A screen turns from landscape to portrait about this pin, which holds a carrier plate against a fixed yoke for good. From the yoke's front face outward it passes a friction disc 1 mm thick and 22 mm across with an 8.4 mm bore, the carrier (2.5 mm, with an 8.2 mm hole and a flat seat 19 mm across on the disc), a 0.5 mm shim with an 8.1 mm bore, and two disc springs in series, 18 mm across with 8.2 mm bores. The springs must end up 1.2 mm high each, where they press with 1,240 N. The yoke is 2.5 mm thick with a 6.2 mm hole, and behind it there is room for 2.5 mm of height near the axis. In front, everything must stay within 5.5 mm of the carrier's face under the shim. The screen brings 80 N and 3.3 N m. 50,000 are needed a year.

The spring force must come out right without anyone adjusting it, so the pin has a shoulder. Its 8 mm shank is 6.4 mm long: 1 + 2.5 + 0.5 + 2 × 1.2. However hard the end is set, the shoulder lands on the yoke and the springs keep their height.

The 1,240 N also keeps the joint shut, though with little to spare. The carrier's seat bears on the disc in a ring of 9.5 mm outer and 4.2 mm inner radius, so its edge starts to lift at 1,240 × (9.5² + 4.2²) / (4 × 9.5) = 3,520 N mm, or 3.5 N m, against the screen's 3.3 N m. A pull on the screen can open the seat a little, and the springs shut it again; the carrier tips right over the seat's rim only at 1,240 × 9.5, or 11.8 N m.

A 6 mm tail passes through the yoke and is set into a cone, 9 mm across at its base and 2 mm high, which fits the room behind. The tail's stress is 1,240 / 28.3 = 44 MPa. At the other end a head 14 mm across and 2.4 mm thick covers the springs' inner edges. Shim, springs and head take 5.3 mm of the 5.5 mm.

Cold-heading C10C makes head, shank and tail in one go and is soft enough to set. The finish is a thin blackening.

CAD program (FreeCAD, mm):

```python
"""Pivot rivet, drawn as set. z = 0 is under its head; +Z runs toward the yoke, whose front face is at z = 6.4."""

from math import pi
import FreeCAD as App
import Part
from FreeCAD import Vector

SPRING_H = 1.2
DISC_T = 1
YOKE_T = 2.5
RIVET_D = 8
RIVET_HEAD_D = 14
RIVET_HEAD_H = 2.4
RIVET_TAIL = 6
CONE_D, CONE_H = 9, 2  # the rivet's set head
CARRIER_T = 2.5
SHIM_T = 0.5
RIVET_GRIP = DISC_T + CARRIER_T + SHIM_T + 2 * SPRING_H  # two springs in series: 0.6 mm into their travel of 1 mm
peened = True

cone = Part.makeCone(CONE_D / 2, CONE_D / 2 - CONE_H, CONE_H)
tail_h = RIVET_GRIP + YOKE_T + (0 if peened else cone.Volume / (pi * RIVET_TAIL ** 2 / 4))

head = Part.makeCylinder(RIVET_HEAD_D / 2, RIVET_HEAD_H, Vector(0, 0, -RIVET_HEAD_H))
head = head.makeFillet(0.5, [e for e in head.Edges if e.BoundBox.ZMax < -RIVET_HEAD_H / 2])

rivet = head.multiFuse([
    Part.makeCylinder(RIVET_D / 2, RIVET_GRIP),
    Part.makeCylinder(RIVET_TAIL / 2, tail_h),
])
if peened:
    rivet = rivet.fuse(cone.translated(Vector(0, 0, RIVET_GRIP + YOKE_T)))

result = rivet.removeSplitter()
Part.show(result)
```
